A rubber bellows seals the moving cutter of a robotic mower to the underside of its tub, and this ring presses the bellows' upper flange home so that water jets stay out (IP56). From the cutter's axis and the tub's underside, the flange is 1.6 mm thick out to a radius of 69.5 mm, with a bead 0.5 mm high at 58.4 mm radius and eight 7.4 mm holes on a 128 mm circle, the first at 22.5°; the tub has pilot holes for 3.5 mm screws behind them. The folds inside reach a radius of 55.9 mm, and the cutter's guard rises to 25 mm below the tub. 20,000 a year, exposed to wet grass.

Rubber creeps when screws crush it, so the ring must set the squeeze itself. Eight pips, 7 mm across and 1.6 mm high, pass through the flange's holes and stop on the tub. The flat of the flange is then just held, and only the bead is squeezed: from 2.1 to 1.6 mm, or by a quarter.

Between screws, 49 mm apart, the ring could bow and let the bead go slack. I therefore mould it in PA6-GF30 and give the 3 mm plate a downward lip at its outer edge, which makes the section 6.4 mm high. The lip stands outside the screw heads.

The inner radius of 56.7 mm leaves 0.8 mm to the folds and supports the flange right under the bead. The outer radius is 72 mm. The mould parts on the clamping face.

CAD program (build123d, mm):

```python
"""Clamp ring."""

import functools
import math
from build123d import *

BOSS_DRAFT = 1.0
CLEAR = {2.2: 2.7, 2.9: 3.4, 3.5: 4.0, 4.2: 4.8, "M4": 4.5}
CLAMP_R = 64
CLAMP_SCREWS = 8
BELLOWS_FLANGE = 1.6


def tan(degrees):
    return math.tan(math.radians(degrees))


def circle_of(radius, count, start=0.0, x=0.0):
    return [(x + radius * math.cos(a), radius * math.sin(a)) for a in (math.radians(start + 360 * k / count) for k in range(count))]


def profile(corners):
    """A face through corners (x, y) or (x, y, radius); a negative radius stands for a chamfer."""
    with BuildSketch() as sketch:
        clockwise = sum(a[0] * b[1] - a[1] * b[0] for a, b in zip(corners, [*corners[1:], corners[0]])) < 0
        Polygon(*[c[:2] for c in (corners[::-1] if clockwise else corners)], align=None)
        for c in corners:
            if len(c) > 2 and c[2]:
                (fillet if c[2] > 0 else chamfer)(sketch.vertices().sort_by_distance((*c[:2], 0))[0], abs(c[2]))
    return sketch.face()


def turned(*corners):
    """A section (radius, z), revolved about z."""
    with BuildPart() as body:
        revolve(Plane.XZ * profile(corners), Axis.Z)
    return body.solid()


def rod(at, d, z0, z1):
    return Solid.make_cylinder(d / 2, abs(z1 - z0), Plane((*at, min(z0, z1))))


def boss(at, d, root, tip, draft=BOSS_DRAFT):
    """A drafted round, d across at its tip."""
    return Solid.make_cone(d / 2 + abs(tip - root) * tan(draft), d / 2, abs(tip - root), Plane((*at, root), z_dir=(0, 0, tip - root)))


def flange_screws(radius, x=0.0):
    """The screws round a flange of the bellows."""
    return circle_of(radius, CLAMP_SCREWS, 180 / CLAMP_SCREWS, x)


BELLOWS_OUT = 54.5


@functools.cache
def make_clamp_ring():
    """Its pips set the squeeze of the bellows' bead; z = 0 is the tub's underside."""
    bolts, top = flange_screws(CLAMP_R), -BELLOWS_FLANGE
    with BuildPart() as ring:
        add(turned((BELLOWS_OUT + 2.2, top), (BELLOWS_OUT + 2.3, top - 3), (CLAMP_R + 5.6, top - 3), (CLAMP_R + 5.8, -8), (CLAMP_R + 7.8, -8), (CLAMP_R + 8, top)))
        add([boss(at, 7, -2, 0) for at in bolts])
        add([rod(at, CLEAR[3.5], -10, 1) for at in bolts], mode=Mode.SUBTRACT)
    return ring.part


result = make_clamp_ring()
```
